This is one of two upright sides of a cart robot's welded frame; we need 120 a year. Y runs from mid-length, z from the floor.

- Base plate below, z 34. Bridges lie on top at z 118 beyond y ±355. End covers begin at y ±319; keep below z 201 beyond that. Deck comes down to z 301.
- Deck's end flanges: y ±313 to ±315, with legs crossing the wall's plane down to z 133.
- Wheel, 160 diameter, axle y 0, z 80: comes off sideways.
- Pivot pins, 16 diameter, y 210 and −249, z 55, each with a keeper 42 wide reaching z 83: go in from outside.
- Release handle, 22.3 hole, y 140, z 110, left side only.
- Cable grommet, 9 hole, z 41, y 300 on one side, −300 on the other.
- M5 panel points: y ±100, ±330 at z 66, 108; y ±385, ±450 at z 88.

The deck presses 550 N down at y ±281; the pins support the frame.

Almost everything here is an opening in a flat plate, so I laser cut it from 3 mm S235 and weld it in.

The outline steps with its neighbours: up to 118 under the bridges, 200.5 at the end covers, and 299 between the deck's flanges, where it ends at y ±310. Slits from y 306 to 319 start at z 130, 3 below the legs' lowest point.

The wheel leaves through an arch 168 wide that reaches z 164, 4 clear of the tyre. Above it 135 of plate remains. The deck's load gives 550 × 71 = 39 N m at the pin at y 210 and 550 × 32 = 18 N m at the other, so 29 N m above the arch's middle. Over 9,100 mm³ that is 3 MPa. Stiffness and welding set the thickness, not strength.

Windows of 46 × 48 pass each pin and its keeper. The panel points are 6.4 holes for clinch nuts, since 3 mm holds too little M5 thread. I put the grommet hole at both ends and the handle's hole in every wall, so one part serves both sides.

The model, in build123d:

```python
"""Side wall."""

from build123d import *

SIDES = (1, -1)
CLINCH = {4: 5.4, 5: 6.4}
COVER_Y = 319
PANEL_HOLE = 22.3
DECK_HALF = 315
DECK_T = 2
APRON_LEG_Z = 135
SLOT_Z, SLOT_END = 126, 355
PANEL_SCREWS = [(y, z) for y in (-330, -100, 100, 330) for z in (66, 108)]
SKIRT_SCREWS = [(385, 88), (450, 88)]
EDGE_LEAD_Y = 300
EDGE_LEAD_Z = 41
EDGE_LEAD_HOLE = 9
BASE_Z, BASE_T, WALL_T, BRIDGE_T = 30, 4, 3, 8
BASE_TOP, BRIDGE_Z = BASE_Z + BASE_T, SLOT_Z - BRIDGE_T
WALL_TOP = 299
WALL_END = 470
WALL_EDGE_Y, WALL_SLIT_Y = DECK_HALF - DECK_T - 3, 306
WHEEL_D = 160
AXLE_Z = WHEEL_D / 2
PIVOTS_Y, PIVOT_Z = (210, -249), 55  # low, so that driving and braking shift little load
RELEASE_Y = 140
RELEASE_Z = 110
OVERTRAVEL = 2
SHELF_Z = 201
WALL_NUTS = [*PANEL_SCREWS, *[(s * y, z) for y, z in SKIRT_SCREWS for s in SIDES]]

with BuildPart() as wall:
    with BuildSketch(Plane.YZ):
        with Locations((0, BASE_TOP)):
            for half, top in ((WALL_END, BRIDGE_Z), (SLOT_END, SHELF_Z - 0.5), (WALL_EDGE_Y, WALL_TOP)):
                Rectangle(2 * half, top - BASE_TOP, align=(Align.CENTER, Align.MIN))
        fillet(vertices().group_by(Axis.Y)[-1], 2)
        with Locations(*[(s * (WALL_SLIT_Y + COVER_Y) / 2, APRON_LEG_Z - OVERTRAVEL - 3) for s in SIDES]):  # the legs of the deck's end flanges run here
            Rectangle(COVER_Y - WALL_SLIT_Y, SHELF_Z + OVERTRAVEL + 3 - APRON_LEG_Z, align=(Align.CENTER, Align.MIN), mode=Mode.SUBTRACT)
        with Locations(*[(y, PIVOT_Z + 11) for y in PIVOTS_Y]):
            RectangleRounded(46, 48, 2, mode=Mode.SUBTRACT)  # a pivot pin and its keeper go in here
        with Locations((RELEASE_Y, RELEASE_Z)):
            Circle(PANEL_HOLE / 2, mode=Mode.SUBTRACT)
        with Locations((0, AXLE_Z / 2)):
            SlotCenterToCenter(AXLE_Z, WHEEL_D + 8, rotation=90, mode=Mode.SUBTRACT)  # the wheel is changed through this arch
        with Locations(*[(s * EDGE_LEAD_Y, EDGE_LEAD_Z) for s in SIDES]):
            Circle(EDGE_LEAD_HOLE / 2, mode=Mode.SUBTRACT)  # for a safety edge's lead, at both ends so that one wall serves both sides
        with Locations(*WALL_NUTS):
            Circle(CLINCH[5] / 2, mode=Mode.SUBTRACT)
    extrude(amount=WALL_T)

result = wall.part
```
